Under a rover's solar panel lies a deck that ties the top of the body together. Users reach the payload and the wiring through it. Datum: its centre, x across, y toward the rear, in mm.

- The body's top is 350 wide and 460 long.
- End covers below: M4 at (±90, ±217.5).
- Panel rails above and side plates below share M4 screws at x ±162, y 0 and ±183. The rails' feet reach 23 in from each side edge.
- A payload bay 210 square, centred below, is loaded through the deck.
- A sponge strip 8 wide runs round the opening and the panel's socket to turn water away. It wants 2 clear on each side.
- The panel's socket sits at (-117, -160): opening 19 × 12, M2.5 screws 25 apart, flange 34 wide along x.
- It sits high on the rover, so low mass matters.

I want the largest opening that still leaves a sound frame. Along each side the rail's foot takes 23 mm, and the strip with its gaps takes 12. That leaves 35 mm of metal and an opening 280 mm wide. It is 380 mm long, well beyond the 210 mm bay, so hands reach the wiring too.

Forward of y = -125 the opening narrows to 180 mm. The full width would cut away the metal under the panel's socket; now the socket's flange lies 10 mm from the edge.

The deck is flat 1.5 mm aluminium 5052, laser-cut and powder coated. It needs no bends, because ten screws hold it to folded edges all round. The opening's corners have a 12 mm radius, so that hands meet no sharp corner, and the sponge strip can follow the rear two. The M4 holes are 4.8 mm, for coat and scatter.

The model, in build123d:

```python
"""Deck."""

from math import cos, radians, sin
from build123d import *

SIDES = (-1, 1)
SKIN = 1.5
CLEAR = {2.5: 2.9, 3: 3.4, 4: 4.8, 5: 5.8}  # M4 and M5 are coarse, for the powder coat and the scatter of the bends
BODY_L, BODY_W, FLOOR_Z, TOP_Z = 556, 350, 200, 317
SLOPE = 29
COVER_KNEE = 30
BODY_H = TOP_Z - FLOOR_Z
SLOPE_L = (BODY_H - COVER_KNEE) / cos(radians(SLOPE))
TOP_Y = BODY_L / 2 - SLOPE_L * sin(radians(SLOPE))
DECK_SCREW_X, DECK_SCREW_Y = 90, 217.5
HATCH_L, HATCH_W, HATCH_FRONT_W, HATCH_STEP_Y, HATCH_R = 380, 280, 180, -125, 12  # the opening under the roof, for loading and service
DECK_SOCKET = (-117, -160)
SOCKET_CUT = (19, 12)
SOCKET_PITCH = 25
RAIL_SCREW_Y = (-183, 0, 183)
RAIL_FOOT_X = 162


def mirrored(half):
    """A whole outline from its right half."""
    return [*half, *[(-x, y) for x, y in reversed(half)]]


DECK_SCREWS = [(s * DECK_SCREW_X, k * DECK_SCREW_Y) for k in SIDES for s in SIDES]
FOOT_SCREWS = [(s * RAIL_FOOT_X, y) for s in SIDES for y in RAIL_SCREW_Y]

with BuildPart() as deck:
    with BuildSketch() as frame:
        RectangleRounded(BODY_W, 2 * round(TOP_Y), 4)
        Polygon(*mirrored([(HATCH_FRONT_W / 2, -HATCH_L / 2), (HATCH_FRONT_W / 2, HATCH_STEP_Y), (HATCH_W / 2, HATCH_STEP_Y), (HATCH_W / 2, HATCH_L / 2)]), align=None, mode=Mode.SUBTRACT)
        fillet(frame.vertices().filter_by(lambda v: abs(v.Y) < HATCH_L / 2 + 1), HATCH_R)
        with Locations(*DECK_SCREWS, *FOOT_SCREWS):
            Circle(CLEAR[4] / 2, mode=Mode.SUBTRACT)
        with Locations(DECK_SOCKET):
            Rectangle(*SOCKET_CUT, mode=Mode.SUBTRACT)
            with GridLocations(SOCKET_PITCH, 0, 2, 1):
                Circle(CLEAR[2.5] / 2, mode=Mode.SUBTRACT)
    extrude(amount=SKIN)

result = deck.part
```
